- Houses a robot's mains and air inlet on the rear of its steel base. Datum: lower left corner of the back's outside, with left and right as seen from the base; x to the right, y out toward the lid, z up.
- Base threads M5 at (24, 16), (196, 100), (24, 178) and (370, 178). Spacers hold the box 5 mm off the base. A beam's underside runs 213 mm above the datum, and its rear face 4.4 mm behind the box's back.
- On the back: 24 V supply 159 × 97 × 30 at (112, 56); relay board 150 × 70 at (112, 148); mains filter 80 × 50 × 35 at (272, 45); 130 mm top-hat rail at (275, 128) with units up to 72 mm deep.
- Right end: main switch at z = 45, two 24 mm sockets, 22 mm behind their flanges, at z = 105 and 155. Left end: air regulator and dump valve, about 0.6 kg.
- M20 glands: four on top, two below.
- A removable lid closes the front. Box and base each need an earth point.
- Dusty hall; 300 a year.

The units on the top-hat rail set the depth. They stand up to 72 mm off the back, and a depth of 88 mm leaves 14 mm in front of them for wires. Length and height, 402 × 193 mm, follow from the layout on the back, and the top stays 20 mm lower than the beam's underside. The glands on it stand 27 mm tall and pass behind the beam's rear face.

The box is laser-cut and folded from one piece of 1.9 mm DC01, then powder-coated. At this volume that needs no tool of its own. Back, top, bottom and ends come from the one blank. Only the end walls have lips, 19 mm wide, which carry the lid's screws, so the front stays open over its full height for wiring.

The hall is dusty, so the four corner seams are welded shut before coating. Walls that stopped where their bends do would leave each seam gaping 3.4 mm over the whole depth, beside mains parts. Top, bottom and ends therefore reach 2.3 mm past their bends at every corner, and all but meet. Only in the 3.8 mm next to the back, where the bends stop short of one another, does the weld have a gap of up to 3.4 mm to fill. The ends are folded last, as their lips fit closely between top and bottom.

The lid is vented over the 24 V supply and would close on bare edges, so its designer is asked for a soft 3 mm foam seal round its edge and a filter mat behind its vents. With the seal pressed to 1.5 mm, the lid's 8 mm screws still reach right through their nuts.

An M4 thread would find under three turns in this sheet, so lid, filter and rail get clinch nuts, as do the sockets with their M3 screws. The relay board stands on pressed-in standoffs. A 5 mm hole takes the box's earth stud, and the sheet round it is masked from the powder. A 12 mm hole lets the base's own earth point reach through the back. The 10 mm spacers under that point leave a ring 1 mm wide open to the dust, which is closed with sealant once they are in.

The part in CadQuery (millimetres):

```python
"""Supply box."""

import math
import cadquery as cq

CLEAR = {3: 3.4, 4: 4.5, 5: 5.5, 6: 6.6, 8: 9, 10: 11, 12: 13.5}  # ISO 273, medium
CLINCH = {3: (4.2, 6.3, 1.5), 4: (5.4, 7.9, 2)}
EARTH_STUD = (5, 10)
SHEET = 1.9


def grid(xs, ys):
    """All points of these coordinates; a single number stands for itself."""
    xs, ys = ([v] if isinstance(v, (int, float)) else v for v in (xs, ys))
    return [(x, y) for x in xs for y in ys]


def pair(middle, apart):
    return middle - apart / 2, middle + apart / 2


def around(at, apart):
    """The corners of a rectangle about a point."""
    return grid(pair(at[0], apart[0]), pair(at[1], apart[1]))


BOX, BOX_LIP = (402, 88, 193), 19
BOX_SCREWS = [(24, 16), (196, 100), (24, 178), (370, 178)]
LID_SCREWS = grid(pair(BOX[0] / 2, BOX[0] - 20), pair(BOX[2] / 2, 140))
PSU_HOLES = (117, 77)
PSU_AT = (112, 56)
FILTER_HOLES = 94
FILTER_AT = (272, 45)
DIN_HOLES = 116
DIN_AT = (275, 128)
STANDOFF = (4.2, 10)
RELAY_BOARD_HOLES = (140, 60)
RELAY_BOARD_AT = (112, 148)
SWITCH_HOLES, SWITCH_AT = 36, (BOX[1] / 2, 45)
SOCKET, SOCKET_HOLES, SOCKETS = (36, 24), 28, [(BOX[1] / 2, z) for z in (105, 155)]  # flange, barrel: pendant and moulding machine
GLAND = 20.2
GLANDS = {"mains": (60, 62, 0), "air": (24, 62, 0),
          "power": (350, 30, BOX[2]), "signals": (205, 46, BOX[2]), "pendant": (368, 62, BOX[2]), "stop": (383, 19, BOX[2])}
EARTH_X, BASE_EARTH_HOLE = 206, 12
BOX_EARTH = (EARTH_X, 36)
BASE_EARTH = (EARTH_X, 76)  # on two spacers that reach through the box's back
REGULATOR, REGULATOR_AT = (40, 40, 48), (66, 120)  # its inlet faces away from the base
DUMP_VALVE = (30, 40, 48)
DUMP_VALVE_AT = (REGULATOR_AT[0] - (REGULATOR[0] + DUMP_VALVE[0]) / 2, REGULATOR_AT[1])

t, (length, depth, height) = SHEET, BOX
xs, zs = (t + 0.1, length - t - 0.1), (t + 0.1, height - t - 0.1)  # the walls all but meet at the corners, where they are welded
bend_xs, bend_zs = (2 * t + 0.5, length - 2 * t - 0.5), (2 * t + 0.5, height - 2 * t - 0.5)  # the back's bends stop short of one another
outer, inner = 2 * t - 2 * t * math.sqrt(0.5), 2 * t - t * math.sqrt(0.5)  # the middles of a bend's arcs, from its corner


def bend(plane, start, end):
    """A bend of the sheet along the normal of the plane, with its corner at the origin."""
    return (
        cq.Workplane(plane).workplane(offset=start)
        .moveTo(0, 2 * t)
        .threePointArc((outer, outer), (2 * t, 0))
        .lineTo(2 * t, t)
        .threePointArc((inner, inner), (t, 2 * t))
        .close()
        .extrude(end - start)
    )


def holes(d, points, plane, origin=(0, 0, 0)):
    """Cylinders through the sheet that lies at this plane."""
    return cq.Workplane(plane, origin=origin).pushPoints(points).circle(d / 2).extrude(2 * t, both=True)


back = cq.Workplane("XY").box(length - 4 * t, t, height - 4 * t, centered=False).translate((2 * t, 0, 2 * t))

side_bend = bend("YZ", *bend_xs)
side = (
    cq.Workplane("XY")
    .box(xs[1] - xs[0], depth - 2 * t, t, centered=False)
    .translate((xs[0], 2 * t, 0))
    .union(side_bend)
)

end_bend = bend("XY", *bend_zs)
end = (
    cq.Workplane("XY", origin=(0, 0, zs[0]))
    .moveTo(0, 2 * t)
    .lineTo(0, depth - 2 * t)
    .threePointArc((outer, depth - outer), (2 * t, depth))
    .lineTo(BOX_LIP, depth)
    .lineTo(BOX_LIP, depth - t)
    .lineTo(2 * t, depth - t)
    .threePointArc((inner, depth - inner), (t, depth - 2 * t))
    .lineTo(t, 2 * t)
    .close()
    .extrude(zs[1] - zs[0])
    .union(end_bend)
)

box = (
    back
    .union(side)
    .union(side.mirror("XY", (0, 0, height / 2)))
    .union(end)
    .union(end.mirror("YZ", (length / 2, 0, 0)))
)

# back
box = (
    box
    .cut(holes(CLEAR[5], BOX_SCREWS, "XZ"))
    .cut(holes(CLEAR[3], around(PSU_AT, PSU_HOLES), "XZ"))
    .cut(holes(CLINCH[4][0], grid(pair(FILTER_AT[0], FILTER_HOLES), FILTER_AT[1]), "XZ"))
    .cut(holes(CLINCH[4][0], grid(pair(DIN_AT[0], DIN_HOLES), DIN_AT[1]), "XZ"))
    .cut(holes(EARTH_STUD[0], [BOX_EARTH], "XZ"))
    .cut(holes(BASE_EARTH_HOLE, [BASE_EARTH], "XZ"))
    .cut(holes(STANDOFF[0], around(RELAY_BOARD_AT, RELAY_BOARD_HOLES), "XZ"))
)

# lips
box = box.cut(holes(CLINCH[4][0], LID_SCREWS, "XZ", (0, depth, 0)))

# end with the regulator and the dump valve
for at, apart in ((REGULATOR_AT, 26), (DUMP_VALVE_AT, 18)):
    box = box.cut(holes(CLEAR[4], grid(pair(at[0], apart), at[1]), "YZ"))

# end with the switch and the sockets
far_end = (length, 0, 0)
box = (
    box
    .cut(holes(CLEAR[4], around(SWITCH_AT, (SWITCH_HOLES, SWITCH_HOLES)), "YZ", far_end))
    .cut(holes(10.5, [SWITCH_AT], "YZ", far_end))
    .cut(holes(SOCKET[1] - 1.5, SOCKETS, "YZ", far_end))
)
for place in SOCKETS:
    box = box.cut(holes(CLINCH[3][0], around(place, (SOCKET_HOLES, SOCKET_HOLES)), "YZ", far_end))

for place in GLANDS.values():
    box = box.cut(holes(GLAND, [(0, 0)], "XY", place))

result = box
```
